- Closes the top of a stereo microscope's head and carries the two swinging eyepiece housings.
- Datum: centre of the joint with the body below; the user sits in front.
- Body: 90 mm wide, 100 mm deep, corners of 9 mm radius. Four M3 screws come up through it at 37.5 mm left and right, 42 mm front and back, and reach 6 mm past the joint.
- Pivots: centred 21.7 mm left and right, 27.4 mm forward, 28.5 mm up. Each axis leans 45° forward from a light channel that itself leans 6° outward.
- Each pivot is 19.96 mm thick and 5.3 mm long between shoulders. That length also takes a 0.5 mm shim outside and a 0.8 mm wave washer inside, which presses with 80 N.
- A 3 mm steel pin, 19 mm down the slope from each pivot, stops the swing.
- Stray light and dust must stay out.
- 3,000 a year.

The cover needs three exact faces on an otherwise free shell. At 3,000 a year I die-cast it in A380; milling it from solid would start with a block of about 9 x 10 x 4.4 cm x 2.7 g/cm³ = 1.1 kg and turn most of it into chips.

The front is cut by two flat facets, each square to its pivot, so a housing swings without tilting its image. The wall there is 4 mm, what the pivot's 5.3 mm leaves after shim and washer. Elsewhere it is 2.5 mm, with 1° of draft on the sides.

Apart from the holes, only the facets and the joint face are machined, from 0.4 mm of stock. The 20 mm pivot holes are reamed, and the pin holes are reamed to 2.98 mm so that the pins press in.

Ribs 6 mm wide in the corners take the M3 threads. The roof falls 20° to the rear. The outside is painted white, the inside black against stray light.

The model, in CadQuery:

```python
"""Cover. The origin is 30 mm below the centre of the joint with the body; x points right, y to the rear."""

import math
import cadquery as cq

UP = (0, 0, 1)
DOWN = (0, 0, -1)
SIDES = (1, -1)  # right, left
COARSE = {2: 0.4, 2.5: 0.45, 3: 0.5, 4: 0.7, 5: 0.8, 6: 1, 8: 1.25, 12: 1.75}
STOCK = 0.4  # left on cast faces that are machined
PIN_TIGHT = 0.02  # holes for bought dowels are reamed so much under size


def spot(place, x=0, y=0, z=0):
    return cq.Vector(*(place * cq.Location((x, y, z))).toTuple()[0])


def way(place, direction=UP):
    return spot(place, *direction) - spot(place)


def beyond(place):
    """Everything on the upper side of a place's XY plane."""
    return cq.Workplane(cq.Plane(place)).rect(300, 300).extrude(200)


BODY_W = 90
BODY_L = 100
BODY_H = 30
BODY_R = 9
BODY_WALL = 2.5
CORNERS = [(s * 37.5, y) for y in (-42, 42) for s in SIDES]  # cover screws
ROOF_AT, ROOF_SLOPE, FACET_T = (-12, 73), 20, 4
TIP_Z = -62
WORKING = 86
LEAN = 6
PRISM_S = 163.4
PRISM = 14
PIVOT_T = 39.2
BEND_S = PRISM_S + 1.207 * PRISM
PIVOT_D = 20
SHIM_T = 0.5
SWING_PIN = 19


def channel(side):
    return cq.Location((0, 0, TIP_Z - WORKING), (0, 1, 0), side * LEAN)


def facet(side):
    return channel(side) * cq.Location((0, 0, BEND_S), (1, 0, 0), 45) * cq.Location((0, 0, PIVOT_T - SHIM_T))


def drilled(at, along, d, depth, **more):
    return dict(at=cq.Vector(at), along=cq.Vector(along), d=d, depth=depth, **more)


def reamed(at, along, d, depth):
    return drilled(at, along, round(d - 0.2, 1), depth, ream=d)


def tapped(at, along, size, length):
    pitch = COARSE[size]
    return drilled(at, along, round(size - pitch, 2), length + 2 * pitch, tap=size, tap_depth=length)


def drill(body, holes):
    """Holes end in the drill's point; threads are plain at their major diameter."""
    for hole in holes:
        at, along = hole["at"], hole["along"]
        d, depth = hole.get("ream", hole["d"]), hole["depth"]
        body = body.cut(cq.Solid.makeCylinder(d / 2, depth, at, along))
        if "tap" in hole:
            body = body.cut(cq.Solid.makeCylinder(hole["tap"] / 2, hole["tap_depth"], at, along))
        body = body.cut(cq.Solid.makeCone(hole["d"] / 2, 0, 0.3 * hole["d"], at + along * depth, along))
    return body


COVER_HOLES = [tapped((x, y, BODY_H), UP, 3, 7) for x, y in CORNERS]
FACET_HOLES = {
    s: [
        reamed(spot(facet(s)), way(facet(s), DOWN), PIVOT_D, FACET_T + 1.5),
        reamed(spot(facet(s), 0, -SWING_PIN), way(facet(s), DOWN), 3 - PIN_TIGHT, FACET_T + 1.5),
    ]
    for s in SIDES
}


def cover_form(inset=0, facets=STOCK):
    outline = cq.Sketch().rect(BODY_W - 2 * inset, BODY_L - 2 * inset).vertices().fillet(BODY_R - inset)
    roof = cq.Location((0, *ROOF_AT), (1, 0, 0), -ROOF_SLOPE) * cq.Location((0, 0, -inset))
    form = (
        cq.Workplane("XY", origin=(0, 0, BODY_H - STOCK))
        .placeSketch(outline)
        .extrude(70, taper=1)
        .cut(beyond(roof))
        .faces(">Z")
        .edges()
        .fillet(7.5 - inset)
    )
    for s in SIDES:
        form = form.cut(beyond(facet(s) * cq.Location((0, 0, facets))))
    return form


def cover_casting():
    room = cover_form(BODY_WALL, -FACET_T)
    for x, y in CORNERS:  # corner ribs
        rib = (
            cq.Workplane("XY", origin=(1.1 * x, 1.1 * y, BODY_H - STOCK))
            .slot2D(0.2 * math.hypot(x, y) + 6, 6, math.degrees(math.atan2(y, x)))
            .extrude(30, taper=-0.7)
        )
        room = room.cut(rib)
    return cover_form().cut(room)


cover = cover_casting().cut(cq.Workplane("XY", origin=(0, 0, BODY_H)).rect(300, 300).extrude(-50))
for s in SIDES:
    cover = cover.cut(beyond(facet(s)))
    cover = drill(cover, FACET_HOLES[s])
cover = drill(cover, COVER_HOLES)

result = cover
```
